Two thin walls stand on a toy robot's deck, with a battery box between them. Design the cross piece that ties them together and can be pulled off by hand whenever the cells are changed.

Take heights from the deck and widths from the head's centreline. The walls are 2.2 mm foam board, centred 18.9 mm to each side and 31 mm high. Each has a 2.0 mm wide slot from 23 mm up to its top edge, into which the piece drops. The box is 35 mm wide and its top is at 19.5 mm.

Three marker caps lie on the box, up to 29.6 mm high, pointing front to back. Their front ends touch a panel 34.3 mm ahead of the slots' centre, and they are 33.4 mm long. The piece must stop them rattling out while the toy shakes. 50,000 a year, for indoor use.

A crossed-slot joint needs no fastener and pulls straight up. The walls are slotted from the top down to 23 mm, so the bridge is slotted from below up to 23 mm. Its slots are 2.0 mm wide and squeeze the 2.2 mm walls just above the arch.

The caps end 0.9 mm short of the slots' centre. A board 2.2 mm thick reaches 1.1 mm forward of it, so it presses them by 0.2 mm. That settles the thickness, and foam board is soft enough to allow it.

An arch 20 mm high clears the box by 0.5 mm. Outside the walls the piece runs on to a width of 60 mm. These 10 mm wings reach down to the deck, steady the walls from outside and give fingers something to lift. Above 19.5 mm they step in to 56 mm.

The piece is 31 mm high, level with the walls. It is die-cut, with 0.8 mm radii to lead the slots on.

The part in build123d (millimetres):

```python
"""Head bridge. Ties the side walls together across the battery box; it is lifted off by its wings to change cells."""

from build123d import *

BOARD = 2.2
GRIP = 0.2  # how much the board is squeezed in a fit, 9% of its thickness
SLOT = BOARD - GRIP
LEAD_IN = 0.8  # radius at the slots' mouths and at the wings' feet and shoulders
CORNER = 2.5
HEAD_W = 35.6  # between the side walls: the 35 mm battery box, 0.2 of paper lining on each wall and 0.2 of play
SIDE_H = 31
SIDE_X = (HEAD_W + BOARD) / 2
BRIDGE_W, BRIDGE_TOP_W, BRIDGE_H = 60, 56, SIDE_H
BRIDGE_ARCH = 20  # clears the battery box on its pad
BRIDGE_STEP = 19.5  # height of its shoulders
BRIDGE_LAP = 23  # height at which its slots bottom in those of the side walls
FROM_BELOW = (Align.CENTER, Align.MIN)

step = (BRIDGE_W - BRIDGE_TOP_W) / 2
with BuildPart() as bridge:
    with BuildSketch() as outline:
        Polygon((0, 0), (BRIDGE_W / 2, 0), (BRIDGE_W / 2, BRIDGE_STEP), (BRIDGE_TOP_W / 2, BRIDGE_STEP + step), (BRIDGE_TOP_W / 2, BRIDGE_H), (0, BRIDGE_H), align=None)
        mirror(about=Plane.YZ)
        Rectangle(2 * SIDE_X, BRIDGE_ARCH, align=FROM_BELOW, mode=Mode.SUBTRACT)
        with Locations((-SIDE_X, 0), (SIDE_X, 0)):
            Rectangle(SLOT, BRIDGE_LAP, align=FROM_BELOW, mode=Mode.SUBTRACT)
        fillet(outline.vertices().group_by(Axis.Y)[-1], CORNER)
        fillet([v for v in outline.vertices() if v.Y < BRIDGE_LAP], LEAD_IN)
    extrude(amount=BOARD / 2, both=True)

result = bridge.part
```
